- Carries a vacuum pump's rotor at 60,000 rpm, up to 90 °C, among magnets whose field it must not disturb.
- Positions in mm from the shim beside the ball bearing, positive toward the inlet:
  - conical M6 nut with a left-hand thread, so that run-up tightens it, −22.5 to −7.5; the shaft must be held through it while it is tightened
  - bearing and shim, bore 8: −7.5 to 0
  - motor magnet, bore 12, with 0.03 glue gap: 24.5 to 44.5
  - aluminium hub and discs, bore 15, then a ring, bore 15.02: 49.5 to 115
  - aluminium discs, bore 17: 157.5 to 192.5
  - fixed safety bearing, 9 across: 219.5 to 223.5; contact after 0.2 mm
  - magnet rings and keeper, 20 across, inside the shaft: 231.5 to 249.5
- Disc bores open 0.03 mm at work. Discs can be heated to 150 °C.
- Balance is trimmed at 203.5.
- 600 a year.

Austenitic 304 hardly disturbs the magnets' field. It also shrinks well: chilled in liquid nitrogen, a 15 mm seat loses about 0.04 mm, while a disc at 150 °C opens by 23e-6 × 130 × 15 = 0.045 mm. Together that clears the 0.05 mm interference of the seats, 15.05 and 17.05 mm. At work 0.02 mm of it remains, less the tolerances.

The shaft is turned and its seats ground. It steps up toward the inlet, so the 17 mm discs pass the 15 and 16 mm lengths freely, and each group stops at its own shoulder.

The head is 23 mm across and hollow. Its 19.97 mm bore grips the magnet rings inside a 1.5 mm wall, and a 9.4 mm bore gives the safety bearing its 0.2 mm. Six radial M2 holes in the head take balance screws. A 3 mm hexagon socket in the tail holds the shaft while the nut is tightened.

CAD program (FreeCAD, mm):

```python
"""Shaft, built about z, which points toward the inlet.

z = 0 lies 28.5 mm from the brief's datum: z = position - 28.5.
"""

import math
import FreeCAD as App
import Part
from FreeCAD import Vector

HALF = 75
BOND = 0.03
SHRINK = 0.05
LIGHT_FIT = 0.03
M6_D = 6
STEEP, FLAT = (5, 4), (3, 2.5)  # rotor and stator heights
SHAFT_D = 16
BLADE_GAP = 0.75
LOW_SEAT, HIGH_SEAT = 15, 17  # each group of discs has its own seat and shoulder


def pitch(stage):
    rotor_h, stator_h = stage
    return rotor_h + stator_h + 2 * BLADE_GAP


LOW_GROUP_X, HIGH_GROUP_X = 34, 129
WINDOW_X = LOW_GROUP_X + 5 * pitch(FLAT) + pitch(STEEP)
STACK_TOP_X = HIGH_GROUP_X + 2 * pitch(FLAT) + 2 * pitch(STEEP)
TRIM_D = 2
TRIM_PITCH = 0.4
TRIM_TAP = 4.6
BALANCE_L = 7
HEAD_TRIM_X, HEAD_TRIMS = 175, range(30, 360, 60)
BEARING_X = -36
BEARING_BORE = 8
BEARING_W = 7
SHIM_T = 0.5
MAGNET_BORE = 12
MAGNET_X = -4
MAGNET_L = 20
HEAD_D, HEAD_X, TAIL_X, JOURNAL_X = 23, 221, -47, BEARING_X + BEARING_W + SHIM_T
RINGS = 5
RING_L = 3
ROTOR_RING = (20, 14)
RINGS_X = HEAD_X - (RINGS + 1) * RING_L
SAFETY_X = 191
SAFETY_D = 9
SAFETY_W = 4
SAFETY_GAP = 0.2
LOW_STOP_X, RINGS_BORE = WINDOW_X + BALANCE_L, ROTOR_RING[0] - LIGHT_FIT
SHAFT_OUT = [(M6_D, TAIL_X, 0.7), (M6_D, BEARING_X + 0.5), (BEARING_BORE, BEARING_X + 0.5, 0.3), (BEARING_BORE, JOURNAL_X), (MAGNET_BORE - BOND, JOURNAL_X),
             (MAGNET_BORE - BOND, MAGNET_X + MAGNET_L), (LOW_SEAT + SHRINK, MAGNET_X + MAGNET_L, 0.5), (LOW_SEAT + SHRINK, LOW_STOP_X), (SHAFT_D, LOW_STOP_X),
             (SHAFT_D, HIGH_GROUP_X - 2), (HIGH_SEAT + SHRINK, HIGH_GROUP_X), (HIGH_SEAT + SHRINK, STACK_TOP_X), (HEAD_D, STACK_TOP_X), (HEAD_D, HEAD_X)]
SHAFT_IN = [(SAFETY_D + 2 * SAFETY_GAP, SAFETY_X - 2), (SAFETY_D + 2 * SAFETY_GAP, SAFETY_X + SAFETY_W), (ROTOR_RING[1], SAFETY_X + SAFETY_W),
            (ROTOR_RING[1], RINGS_X), (RINGS_BORE, RINGS_X), (RINGS_BORE, HEAD_X, 0.3)]
TAIL_KEY, TAIL_KEY_L, TAIL_HOLE_L, CENTRE_D = 3, 3.5, 4.5, 3.9  # a hexagon key holds the shaft through the cone nut
TAIL_IN = [(CENTRE_D, TAIL_X), (TAIL_KEY, TAIL_X + (CENTRE_D - TAIL_KEY) * math.sqrt(3) / 2), (TAIL_KEY, TAIL_X + TAIL_HOLE_L), (0, TAIL_X + TAIL_HOLE_L)]
SHAFT_RELIEF = (4.6, BEARING_X - 1.5, BEARING_X + 0.5)


def corners(outline):
    """An outline as (radius, z) points, with its chamfers cut."""
    points = []
    for k, (d, z, *size) in enumerate(outline):
        if not size:
            points.append((d / 2, z))
            continue
        for d1, z1, *_ in (outline[k - 1], outline[(k + 1) % len(outline)]):
            share = size[0] / math.hypot((d1 - d) / 2, z1 - z)
            points.append(((d + (d1 - d) * share) / 2, z + (z1 - z) * share))
    return points


def turned(outside, inside, grooves=()):
    """A body of revolution; grooves on its outside are (root diameter, from, to)."""
    points = [Vector(r, 0, z) for r, z in corners(outside + inside[::-1])]
    profile = Part.Face(Part.makePolygon(points + points[:1]))
    body = profile.revolve(Vector(0, 0, 0), Vector(0, 0, 1), 360)
    for d, low, high in grooves:
        ring = Part.makeCylinder(HALF, high - low, Vector(0, 0, low))
        ring = ring.cut(Part.makeCylinder(d / 2, high - low, Vector(0, 0, low)))
        body = body.cut(ring).removeSplitter()
    return body


def radial_hole(z, d, depth):
    """A cylinder from its floor in the head out past the surface, along +x."""
    return Part.makeCylinder(d / 2, depth + 1, Vector(HEAD_D / 2 - depth, 0, z), Vector(1, 0, 0))


def tapped(z, d, lead, depth):
    """Blind threads, with the tap drill's hole three pitches deeper."""
    return [radial_hole(z, d, depth), radial_hole(z, round(d - lead, 1), depth + 3 * lead)]


def hexagon(flats, low, high):
    radius = flats / math.sqrt(3)
    points = []
    for turn in range(30, 360, 60):
        angle = math.radians(turn)
        points.append(Vector(radius * math.cos(angle), radius * math.sin(angle), low))
    return Part.Face(Part.makePolygon(points + points[:1])).extrude(Vector(0, 0, high - low))


shaft = turned(SHAFT_OUT, [*TAIL_IN, (0, SHAFT_IN[0][1]), *SHAFT_IN], [SHAFT_RELIEF])
shaft = shaft.cut([hexagon(TAIL_KEY, TAIL_X, TAIL_X + TAIL_KEY_L)]).removeSplitter()
hole = tapped(HEAD_TRIM_X, TRIM_D, TRIM_PITCH, TRIM_TAP)
trims = [pin.rotated(Vector(0, 0, 0), Vector(0, 0, 1), turn) for turn in HEAD_TRIMS for pin in hole]
shaft = shaft.cut(trims).removeSplitter()

result = shaft
Part.show(result)
```
